Design the block that holds a folding spray boom on a drone's landing gear. The datum is the leg's centre, with x aft and y outboard.

- **Clamp:** a split clamp on the leg has a 25 mm bore along x, free from x = 21 to 58. Its cross bolt is M4 at x = 40, tilted 20 degrees from y, upward on one side of the aircraft and downward on the other.
- **Boom:** it swings on a vertical 6 mm pin at x = 78, y = 28. Its hub is 30 mm across and 22 mm high.
- **Spread position:** the boom's axis passes through x = 80, y = 0, at 45 degrees between aft and outboard. A round face on the boom, 31 mm across, needs a stop. It is slightly conical: 33 mm from that point at its middle and 33.5 mm at its rim. From there the boom folds 120 degrees forward.
- **Lock:** a bought M12 index plunger points along y at the pin. Its thread is 30 mm long, and the tip of its 8 mm pin is 43.5 mm from the shoulder and draws back by 8 mm.

The boom's weight bends the joint with about 8 N m, before shocks. The block works in spray and mud. One pattern should serve both sides, 3000 a year.

Spigot, lugs, stop and plunger seat all meet within 100 mm, which suits one A380 die casting. It is the same above and below its middle plane, so it can be turned over for the other side. Two cross holes, tilted 20 degrees each way, go with that.

The spigot is 25 mm across and cored from its end. At the clamp's mouth 8 N m makes about 7 MPa. Two lugs, 35 mm high overall, leave a machined gap of 22.2 mm for the hub. The middles of the lugs are 28.6 mm apart, so each carries 8 / 0.0286 = 280 N.

Behind the hub the wall clears it by 0.3 mm. A 19 mm boss at the back lengthens the plunger's threaded hole to 36 mm. The outer end of the block is slanted at 45 degrees, so that the boom's face stops against it. Only the lugs' ends are left beside the gap. Left as cast at 33 mm, they miss the boom: draft sets them back by 0.29 mm and the boom's face is 0.36 mm back there, so 0.65 mm stays open and the plunger's pin stops the boom alone. So these ends are cast 1.5 mm longer and milled upright, 33.3 mm from x = 80, y = 0, which leaves 0.06 mm for the powder coating on the boom's face. The plunger's pin has 0.05 mm of play to each side in the hub, 15 mm from the hinge pin. At the boom's face, 21 mm from it, that is 0.05 × 21 / 15 = 0.07 mm, so the ends take the load first. For this the boom's designer is asked to hold the coated face to 0.05 mm there.

Pockets from above and below keep the walls thin. The pin's hole is reamed, and powder coating covers the faces left as cast.

CAD program (CadQuery, mm):

```python
"""Hinge block. Its spigot is clamped and pinned in the leg's bracket. The boom swings between its lugs, stops on their milled ends, and is locked by the plunger in its back."""

import math
import cadquery as cq

LEAN = 20
BRACE = 25
BRACE_PIN = 40
BOOM_KNEE, BOOM_SWEEP = 80, 45
BRACKET_END = 58
BOOM_PIN = (78, 28)
BOOM_HUB = 15
BOOM_TONGUE = 11
BOOM_LUG = 17.5
BOOM_FACE = 33
DRAFT = 1.5


def sin(angle):
    return math.sin(math.radians(angle))


def cos(angle):
    return math.cos(math.radians(angle))


def tan(angle):
    return math.tan(math.radians(angle))


def outline(corners):
    """A face through corners (x, y, radius)."""
    points = [(x, y) for x, y, r in corners]
    sketch = cq.Sketch().polygon([*points, points[0]])
    for x, y, r in corners:
        sketch = sketch.reset().vertices(cq.NearestToPointSelector((x, y, 0))).fillet(r)
    return sketch.reset()


def oblong(x0, x1, y0, y1, r):
    return [(x, y, r) for x, y in ((x0, y0), (x1, y0), (x1, y1), (x0, y1))]


BRACE_SHORT = 21

ROOT_PLANE = cq.Plane(origin=(BOOM_KNEE, 0, 0), xDir=(cos(BOOM_SWEEP), sin(BOOM_SWEEP), 0), normal=(0, 0, 1))
BLOCK_GAP = BOOM_PIN[1] - BOOM_HUB - 0.3
BLOCK_BACK = BOOM_PIN[1] - BOOM_HUB - 36.5
BOOM_PIN_D = 6
BLOCK_STOP, BLOCK_RAW = BOOM_FACE + 0.3, BOOM_FACE + 1.5  # the lugs' slanted ends, along the boom's axis: milled, and as cast
BLOCK_TOE = ROOT_PLANE.toWorldCoords((BLOCK_RAW, -15, 0))


def block_casting():
    (x, y), near = BOOM_PIN, BRACKET_END + 2
    stop = ROOT_PLANE.toWorldCoords((BLOCK_RAW, 6, 0))
    profile = outline([
        (near, -14, 3),
        (x + 16, -14, 3),
        (BLOCK_TOE.x, BLOCK_TOE.y - 10, 2),
        (BLOCK_TOE.x, BLOCK_TOE.y, 2),
        (stop.x, stop.y, 3),
        (x + 11, y + 2, 6),
        (x + 6, y + 11, 6),
        (x - 6, y + 11, 6),
        (near, y - 8, 8),
    ])
    # widest on the parting at z = 0
    part = cq.Workplane("XY").placeSketch(profile).extrude(BOOM_LUG, taper=DRAFT).mirror("XY", union=True)

    # the same pockets above and below the parting, drafted, with rounded floors
    for corners, floor in (
        (oblong(near + 3.5, x - 8.5, -10.5, 9, 2), 2),
        ([(x + 8.5, -10.5, 2), (x + 15, -10.5, 2), (x + 32, 4, 2), (x + 32, 9, 2), (x + 8.5, 9, 2)], 2),
        (oblong(x - 6, x + 6, -10.5, 9, 2), 9),
    ):
        punch = (
            cq.Workplane("XY", origin=(0, 0, -BOOM_LUG))
            .placeSketch(outline(corners))
            .extrude(BOOM_LUG - floor, taper=2.3)
            .faces(">Z")
            .edges()
            .fillet(0.8)
        )
        part = part.cut(punch).cut(punch.mirror("XY"))

    # the spigot, and the boss for the plunger
    spigot = cq.Workplane("YZ", origin=(BRACE_SHORT, 0, 0)).circle(BRACE / 2).extrude(near + 2 - BRACE_SHORT)
    boss = cq.Workplane("XZ", origin=(x, BLOCK_BACK, 0)).circle(19 / 2).extrude(11 + BLOCK_BACK)

    # the spigot's hollow
    r, length = (BRACE - 6) / 2, near - BRACE_SHORT
    hollow = cq.Solid.makeCone(r, r - length * tan(1.6), length, cq.Vector(BRACE_SHORT, 0, 0), cq.Vector(1, 0, 0))
    return part.union(spigot).union(boss).cut(cq.Workplane(obj=hollow))


# the gap between the lugs
gap = cq.Workplane("XY", origin=(0, BLOCK_GAP, 0)).box(
    200, 60 - BLOCK_GAP, 2 * (BOOM_TONGUE + 0.1), centered=(False, False, True)
)
# mills the lugs' ends upright, where the boom stops
mill = (
    cq.Workplane(ROOT_PLANE)
    .moveTo(BLOCK_STOP, -40)
    .rect(60 - BLOCK_STOP, 80, centered=False)
    .extrude(50, both=True)
)
plunger = cq.Workplane("XZ", origin=(BOOM_PIN[0], BLOCK_BACK, 0)).circle(12 / 2).extrude(BLOCK_BACK - BLOCK_GAP)

part = (
    block_casting()
    .cut(gap)
    .cut(mill)
    .copyWorkplane(cq.Workplane("XY", origin=(0, 0, BOOM_LUG)))
    .pushPoints([BOOM_PIN])
    .cskHole(BOOM_PIN_D, BOOM_PIN_D + 2 * 0.3, 90)
    .cut(plunger)
)

# across the spigot, for the clamp's tilted bolt; hand 1 or -1 gives the way it tilts
for hand in (1, -1):
    way = cq.Plane(origin=(BRACE_PIN, 0, 0), xDir=(1, 0, 0), normal=(0, cos(LEAN), hand * sin(LEAN)))
    part = part.cut(cq.Workplane(way).circle(4.5 / 2).extrude(BRACE, both=True))

result = part
```
